Two fore-and-aft members under the rear roof of a rover hold the bearings of its folding camera mast, one on each side of the mast. Distances run forward from the front face of the tail rail, which the member butts against.

- A roof bar, 20 mm wide, meets its outer side, centred at 247 mm.
- The mast's bearing plate is bolted flat against one side by two M5 bolts, at 176 and 222 mm. Each bolt passes a sleeve 8 mm outside and 20 mm long.
- The roof sheet lies on top, 10 mm above the bolts' axes, with one ST3.5 screw at 247 mm.
- The mast can put a fore-and-aft moment of 30 N·m into the bolts.
- Tail rail and roof bar are welded aluminium.
- One rover a year, so two pieces.

This is a short beam with a moment put into it sideways by two bolts. A 20 × 20 × 1.5 mm tube has a section modulus of 637 mm³, so even the full 30 N·m gives 47 MPa, away from the welds. Its height also puts the bolts on the centre line, where bending stress is lowest, so the 8.1 mm holes cost little strength.

The holes go through both walls and take the sleeves. Without those, tightening an M5 would pull the 1.5 mm walls together.

It is sawn from 6063-T6, which welds to its neighbours, to 257 mm, so that its front end is flush with the roof bar. The bolt holes and one 2.7 mm pilot for the roof screw are drilled in a jig after welding. Near and far pieces are the same.

The model, in build123d:

```python
"""Roof beam. x runs rearward, and the tail rail's front face lies at x = 579, so a distance forward from it is 579 - x."""

import math
from collections import namedtuple
from build123d import *

REAR = 600
WALL_T = 1
ROOF_FRONT = 322
TUBE = 20
TUBE_WALL = 1.5
SLEEVE_HOLE = 8.1
FRAME_REAR = REAR - WALL_T
ROOF_BAR_X = ROOF_FRONT + TUBE / 2
PILOT = 2.7
MAST_X = 380
MAST_BOLT_X = 23
Y = Vector(0, 1, 0)
Z = Vector(0, 0, 1)
Drilled = namedtuple("Drilled", "at along d depth tap tap_depth ream sink", defaults=(0, 0, 0, 0))
Tube = namedtuple("Tube", "axis w h start end holes mitres wall", defaults=((0, 0), TUBE_WALL))


def through(at, along, d, thickness, sink=0):
    return Drilled(at, along, d, thickness + 1, sink=sink)


def pilot(at, along):
    """The pilot hole of a sheet metal screw in one wall of a tube."""
    return through(at, along, PILOT, TUBE_WALL + 1)


def drill(holes):
    """Takes the holes out of the part that is being built."""
    cutters = []
    for hole in holes:
        r, mouth = (hole.ream or hole.d) / 2, (hole.tap or hole.ream or hole.d) / 2
        side = [(hole.sink / 2, 0), (mouth, hole.sink / 2 - mouth)] if hole.sink else [(mouth, 0)]
        side += [(mouth, hole.tap_depth), (r, hole.tap_depth)] if hole.tap else []
        side += [(r, hole.depth), (0, hole.depth + r * math.tan(math.radians(31))), (0, 0)]
        section = Face(Wire.make_polygon([(u, 0, v) for u, v in side]))
        cutters.append(Plane(hole.at, z_dir=hole.along) * Solid.revolve(section, 360, Axis.Z))
    add(cutters, mode=Mode.SUBTRACT)


MAST_BOLTS = [through((MAST_X + way * MAST_BOLT_X, TUBE / 2, 0), -Y, SLEEVE_HOLE, TUBE) for way in (-1, 1)]
ROOF_BEAM = Tube("X", TUBE, TUBE, ROOF_FRONT, FRAME_REAR - TUBE, MAST_BOLTS + [pilot((ROOF_BAR_X, 0, TUBE / 2), -Z)])
tube = ROOF_BEAM

plane = {"X": Plane.YZ, "Y": Plane.ZX, "Z": Plane.XY}[tube.axis]
with BuildPart() as length:
    with BuildSketch(plane.offset(tube.start - tube.w)):
        Rectangle(tube.w, tube.h)
        Rectangle(tube.w - 2 * tube.wall, tube.h - 2 * tube.wall, mode=Mode.SUBTRACT)
    extrude(amount=tube.end - tube.start + 2 * tube.w)
    for at, mitre, keep in zip((tube.start, tube.end), tube.mitres, (Keep.TOP, Keep.BOTTOM)):
        split(bisect_by=Plane(plane.z_dir * at, z_dir=plane.z_dir - plane.x_dir * math.tan(math.radians(mitre))), keep=keep)
    drill(tube.holes)

result = length.part
```
